Finger and thumb turn this knob at the heel of a hand plane to set the depth of cut, with 0.5 N·m at worst and often with damp hands. It is fixed on a knurled steel spigot 3.51 mm across and 5.5 mm long, against a 4.2 mm shoulder; the tail of a clamped casting lies 10.2 mm above the spigot's axis, but sinks to 7.83 mm above it when the casting is unhooked and drawn out to the rear, over the knob. Nothing limits the knob to the rear. The plane is a premium tool, and 3,000 are made a year.

Brass bar turns and knurls cleanly, resists damp hands and polishes well.

The rim is 15.5 mm across, which leaves 10.2 − 7.75 = 2.45 mm under the casting's tail while that is clamped, but only 7.83 − 7.75 = 0.08 mm as it is drawn out. So the rim can't grow, and a tail cast low by more than that rubs on the knob unless it is lifted clear. The rim is 8.5 mm long, enough for a fingertip, and a dome adds 1.3 mm at the rear. The front edge has a 0.6 mm chamfer.

A diamond knurl of 1.2 mm pitch, 0.2 mm deep, gives grip in both directions. The 3.5 mm bore makes a press fit on the spigot and is 6.5 mm deep, so the knob seats on the shoulder with 1 mm to spare at the bottom. At 0.5 N·m the joint carries 500 / (1.75 × 60.5) = 4.7 MPa in shear.

The model, in FreeCAD:

```python
"""Depth knob."""

import FreeCAD as App
import Part
from FreeCAD import Vector
from math import atan2, cos, pi, radians, sin, tan

DEPTH_KNOB_D = 15.5
DEPTH_KNOB_L = 8.5
DEPTH_KNOB_DOME = 1.3
KNURL_PITCH, KNURL_DEPTH, KNURL_HELIX, KNURL_FILL = 1.2, 0.2, 30, 0.9
SPIGOT_D = 3.5
SPIGOT_L = 5.5


def depth_knob_blank():
    r, top = DEPTH_KNOB_D / 2, DEPTH_KNOB_L + DEPTH_KNOB_DOME
    dome_r = (r**2 + DEPTH_KNOB_DOME**2) / (2 * DEPTH_KNOB_DOME)
    a = atan2(DEPTH_KNOB_DOME, r)  # half the angle of the dome's arc
    sides = Part.makePolygon([
        Vector(0, 0, top),
        Vector(0, 0, 0),
        Vector(r - 0.6, 0, 0),
        Vector(r, 0, 0.6),
        Vector(r, 0, DEPTH_KNOB_L),
    ])
    dome = Part.Arc(
        Vector(r, 0, DEPTH_KNOB_L),
        Vector(dome_r * sin(a), 0, top - dome_r * (1 - cos(a))),
        Vector(0, 0, top),
    ).toShape()
    profile = Part.Face(Part.Wire(sides.Edges + [dome]))
    knob = profile.revolve(Vector(0, 0, 0), Vector(0, 0, 1), 360)
    return knob.cut(Part.makeCylinder(SPIGOT_D / 2, SPIGOT_L + 1))


def pyramid(apex, base):
    faces = [Part.Face(Part.makePolygon(base + base[:1]))]
    for p, q in zip(base, base[1:] + base[:1]):
        faces.append(Part.Face(Part.makePolygon([apex, p, q, apex])))
    return Part.makeSolid(Part.makeShell(faces))


blank = depth_knob_blank()
d = DEPTH_KNOB_D
z0 = 0.3
z1 = DEPTH_KNOB_L

count, root, step = round(pi * d / KNURL_PITCH), d / 2 - KNURL_DEPTH, KNURL_PITCH / 2 / tan(radians(KNURL_HELIX))
rows, x, y, z = int((z1 - z0) / step) - 1, root - 0.02, KNURL_FILL * KNURL_PITCH / 2, KNURL_FILL * step
tooth = pyramid(
    Vector(d / 2, 0, 0),
    [Vector(x, y, 0), Vector(x, 0, z), Vector(x, -y, 0), Vector(x, 0, -z)],
)
teeth = [
    tooth.rotated(Vector(0, 0, 0), Vector(0, 0, 1), (k + row / 2) * 360 / count).translated(
        Vector(0, 0, (z0 + z1 + (2 * row + 1 - rows) * step) / 2)
    )
    for row in range(rows)
    for k in range(count)
]

result = blank.common(Part.makeCylinder(root, 100, Vector(0, 0, -50))).fuse(teeth)
Part.show(result)
```
